Two bars, mirrored left and right, press a layer of bottles into line from its sides. I want one design for both.

Datum: the middle of the layer's length, and the plate that the bottles stand on. Other parts close the ends 505 mm either side of the middle. An air cylinder pushes each bar through a spacer, 100 mm long, with two M6 screws, 44 mm apart, centred 35 mm behind the middle and 19 mm above the plate. A 10 mm polyethylene facing covers the bottle side; its M5 screws lie 55 mm above the plate, at the middle and 400 mm either way. A photocell looks across through the bar, 465 mm in front of the middle and 55 mm up. Bottles are 100 to 165 mm tall. Squaring takes 53 N, evenly spread; at the full 6 bar the cylinder, of 32 mm bore, pushes with 482 N. Must not rust. 24 a year.

I make the bar a flat strip of 6 mm stainless 304, laser cut, then countersunk and tapped. It is 1,000 mm long, which leaves 5 mm at each end. It is 100 mm high and centred 55 mm up, so it reaches from 5 to 105 mm and faces the shortest bottles right up to their tops.

The cylinder holds it near the middle, so 485 mm of the longer arm is free. At full pressure that arm sees 0.482 × 485² / 2 = 56,700 Nmm, or 94 MPa, and doesn't yield. Its end does bend back 9 mm, however. At the 53 N that squaring needs it is 1 mm, so the air should be turned down.

To serve both sides, the strip has the cylinder's holes twice, 13 and 57 mm either way from the middle. They are countersunk, because the facing lies over the heads. There are two 24 mm sight holes as well, at ±465 mm, so the photocell finds one whichever way round the bar is fitted. Three M5 threads hold the facing.

The part in CadQuery (millimetres):

```python
"""Squaring bar. It has the cylinder's holes for either side.

The origin is at the middle of the bottle side, 55 above the plate that the bottles stand on; x runs along the bar, y up and z toward the bottles.
"""

import cadquery as cq

SIDES = (1, -1)
CLEAR = {4: 4.5, 5: 5.5, 6: 6.6, 8: 9, 10: 11, 12: 13.5, 14: 15.5, 16: 17.5}  # ISO 273 clearance holes
FRONT_TUBE = (150, 50, 2)
FRONT_DEPTH = FRONT_TUBE[1]
REAR_Y = 1230
BAY_MIDDLE = (REAR_Y + FRONT_DEPTH) / 2
SENSOR_TABS = {"Sensor tab": 38, "Middle sensor tab": 60, "Long sensor tab": 90}
TIE_TOP = 1299
BLOCK_HEIGHT = 30
BEARER_TUBE = (40, 70, 2)
SEAT_BAR = (30, 10)
PLATE_Z = TIE_TOP + BEARER_TUBE[1] + SEAT_BAR[1] + BLOCK_HEIGHT
STRIP_SIZE = (20, 740, 8)
LEDGE_TOP = PLATE_Z - STRIP_SIZE[2]
BAR_SIZE = (1000, 100, 6)
BAR_MIDDLE = 1472
BAR_Y = 605
BAR_SCREWS = {s: [(k * 22 + s * (BAR_Y - BAY_MIDDLE), LEDGE_TOP + 35 - BAR_MIDDLE) for k in SIDES] for s in SIDES}
FACE_SCREWS_X = (-400, 0, 400)
FACE_SCREWS = [(x, 0) for x in FACE_SCREWS_X]
SIGHT_HOLE, SIGHT_HOLES = 24, [(s * (BAR_Y - FRONT_DEPTH - SENSOR_TABS["Long sensor tab"]), 0) for s in SIDES]


def sunk_holes(face, d, points):
    """Clearance holes, countersunk for ISO 10642 heads that lie 0.3 below the face."""
    r = 1.12 * d + 0.3
    return face.pushPoints(points).cskHole(CLEAR[d], 2 * r, 90)


piece = cq.Workplane("XY").rect(*BAR_SIZE[:2]).extrude(-BAR_SIZE[2]).edges("|Z").fillet(3)
piece = sunk_holes(piece.faces(">Z").workplane(origin=(0, 0, 0)), 6, BAR_SCREWS[1] + BAR_SCREWS[-1])
piece = piece.faces(">Z").workplane(origin=(0, 0, 0)).pushPoints(FACE_SCREWS).hole(5)
piece = piece.faces(">Z").workplane(origin=(0, 0, 0)).pushPoints(SIGHT_HOLES).hole(SIGHT_HOLE)

result = piece
```
